A ball chain lifts a soft rubber toilet flapper. Its end bead would pull straight through the rubber, so something must spread the load.

Requirements:
- Chain: 3.2 mm beads joined by 0.6 mm wire links, with 1.2 mm between beads when taut. The chain arrives complete and can't be taken apart.
- It hangs through a 3.4 mm hole in a rubber roof 3.5 mm thick. The part bears on the roof's underside and is held up by the chain's last bead.
- The pocket under the roof is 7.5 mm wide, with 0.8 mm radii where its sides meet the roof, and its back wall is 3.7 mm from the hole's axis. The front is open.
- Worst pull 20 N.
- It must not come off the chain or cut the rubber, in cold chlorinated water for five years.
- Fitted by hand with pliers; 300,000 a year.

The chain can't be threaded through a closed ring, so this is a slotted disc that goes on sideways and is then pinched shut. Stainless steel 304 takes the pinch without cracking and stands up to the water. It is blanked from strip and tumbled, so that no burr cuts the rubber.

At 7 mm in diameter it nearly fills the pocket and bears on 29 mm² of roof outside the 3.4 mm hole, so 20 N becomes 0.7 MPa. At the sides its rim overlaps the pocket's corner radii by up to 0.2 mm. That is about 6% of the roof's thickness, which the soft rubber takes up under load. The 1 mm hole turns freely on a 0.6 mm link and stops a 3.2 mm bead. Closed to 0.2 mm, the slot can't let the link out.

The thickness, 0.61 mm, takes half of the 1.2 mm between beads. Even if only the unslotted side bends, 10 N × 1.7 mm / 0.186 mm³ is about 90 MPa, well within the steel.

The part in CadQuery (millimetres):

```python
"""Washer."""

import cadquery as cq

WASHER_D, WASHER_T, WASHER_HOLE, WASHER_GAP = 7, 0.61, 1, 0.2
d = WASHER_D

washer = cq.Workplane("XY").circle(d / 2).circle(WASHER_HOLE / 2).extrude(WASHER_T)
gap = (
    cq.Workplane("XY")
    .rect(d, WASHER_GAP)
    .extrude(WASHER_T)
    .intersect(cq.Workplane("XY").box(d, d, WASHER_T, centered=(False, True, False)))
)

result = washer.cut(gap)
```
